- One of two parallel beams in a sack gripper's frame. It hangs under a top plate and carries a cross bar at each end, from which the jaws' bearings hang.
- Datum: the beam's middle, mm along it.
- Top plate: 9 mm holes at −75, 0 and 75 over the beam's centre line.
- Cross bars: inner faces at ±270, 60 mm high, each with two holes for M8 screws, 10.5 above and below the beam's axis.
- A cylinder bracket sits on the outer side, with M8 screws at 151 and 189. It pulls or pushes square to the beam with 1,870 N, 76 above the beam's axis.
- Fitters should be able to shift the bracket a little when they set the jaw.
- The gripper's weight comes off the robot's payload.
- 300 a year.

A slotted aluminium profile suits this beam better than a drilled tube. M8 nuts slide to wherever the plate's and the bracket's holes are, so the sides need no drilling and the bracket can be shifted.

The 40 × 60 section stands upright, as high as the cross bars. It has a slot on each side. Hollows in the corners save weight. The slots cut the skin open, so it doesn't resist twist as one tube would: the solid core and the closed walls round the hollows do. The bracket twists the beam with 1,870 N × 76 mm = 142 N m. Even if the core's 15.6 × 35.6 mm took it all, the shear would be 142,000 / (0.25 × 35.6 × 15.6²) = 66 N/mm², and 6063-T6 yields in shear at some 95.

Two round ports of 6.8 mm run through the core, 10.5 mm above and below the axis. They are tapped M8, 24 mm deep, at both ends, so the cross bars screw straight on with no angle brackets.

The profile is 6063-T6, a usual alloy for such thin, detailed sections. It is sawn to 540 mm and deburred. The saw cut must be square, since it sets the cross bars parallel.

The model, in CadQuery:

```python
"""Gripper beam. z runs along it from its middle, and y is up as it hangs under the plate."""

import cadquery as cq

BEAM = (40, 60)
BEAM_LONG = 540
BEAM_SLOT = [(4.1, 0), (4.1, -4.5), (8, -4.5), (8, -9), (4.5, -12.2)]  # half a slot, down from the face
BEAM_CORES, BEAM_VOID = [(0, 10.5), (0, -10.5)], (14, 19, 7, 17)
BEAM_TAP = (8, 24)  # diameter and depth of the thread in each end of the cores

slot = (
    cq.Workplane("XY")
    .polyline([(4.1, 1), *BEAM_SLOT[1:], *((-x, y) for x, y in BEAM_SLOT[:0:-1]), (-4.1, 1)])
    .close()
    .extrude(BEAM_LONG / 2, both=True)
)
voids = (
    cq.Workplane("XY")
    .rarray(2 * BEAM_VOID[0], 2 * BEAM_VOID[1], 2, 2)
    .rect(*BEAM_VOID[2:])
    .extrude(BEAM_LONG / 2, both=True)
    .edges("|Z")
    .fillet(1.5)
)

beam = cq.Workplane("XY").box(*BEAM, BEAM_LONG).edges("|Z").fillet(3)
for turn in range(4):
    beam = beam.cut(
        slot.translate((0, BEAM[1 - turn % 2] / 2, 0)).rotate((0, 0, 0), (0, 0, 1), 90 * turn)
    )
beam = beam.cut(voids)
beam = beam.faces(">Z").workplane(origin=(0, 0, 0)).pushPoints(BEAM_CORES).hole(2 * 3.4)
for end in (">Z", "<Z"):
    beam = beam.faces(end).workplane(origin=(0, 0, 0)).pushPoints(BEAM_CORES).hole(*BEAM_TAP)

result = beam
```
